When a drone's folding arm is spread, a sprung catch on its lock lever has to snap onto a fixed point on the arm tube and hold there against 25 N, in rain and dust. This part is that point: it stands on the outside of the 50 mm tube, held by an M4 screw that comes radially out of the tube and reaches 4.9 mm beyond its surface. The catch's tooth is 13 mm wide and comes down toward the tube with a sloped underside; when latched, its upper face lies 7.35 mm above the tube and its tip 4 mm from the screw's axis, and 800 of these parts are needed a year.

A round mushroom works at any angle on its screw, so nobody has to line it up, and it can be turned complete from bar. I choose 303 stainless because it machines well and a sliding tooth can't wear off a coating.

The neck is 7 mm across, which leaves 0.5 mm to the tooth's tip. The head is 15 mm across and its underside stands 7.5 mm above the tube, 0.15 mm over the latched tooth. The tooth thus reaches 3.5 mm under the head, ample for 25 N. Above a 0.7 mm rim the head tapers at 45 degrees to 9.4 mm, so the descending tooth is pushed aside and latches by itself. The M4 thread runs through the full 11 mm height; the screw uses 4.9 mm of it.

CAD program (CadQuery, mm):

```python
"""Keeper."""

import cadquery as cq

KEEPER_NECK, KEEPER_HEAD, KEEPER_UNDER, KEEPER_H = 7, 15, 7.5, 11

result = (
    cq.Workplane("XZ")
    .polyline([
        (4 / 2, 0),
        (KEEPER_NECK / 2, 0),
        (KEEPER_NECK / 2, KEEPER_UNDER),
        (KEEPER_HEAD / 2, KEEPER_UNDER),
        (KEEPER_HEAD / 2, KEEPER_UNDER + 0.7),
        ((KEEPER_HEAD - 5.6) / 2, KEEPER_H),
        (4 / 2, KEEPER_H),
    ])
    .close()
    .revolve(360, (0, 0, 0), (0, 1, 0))
)
```
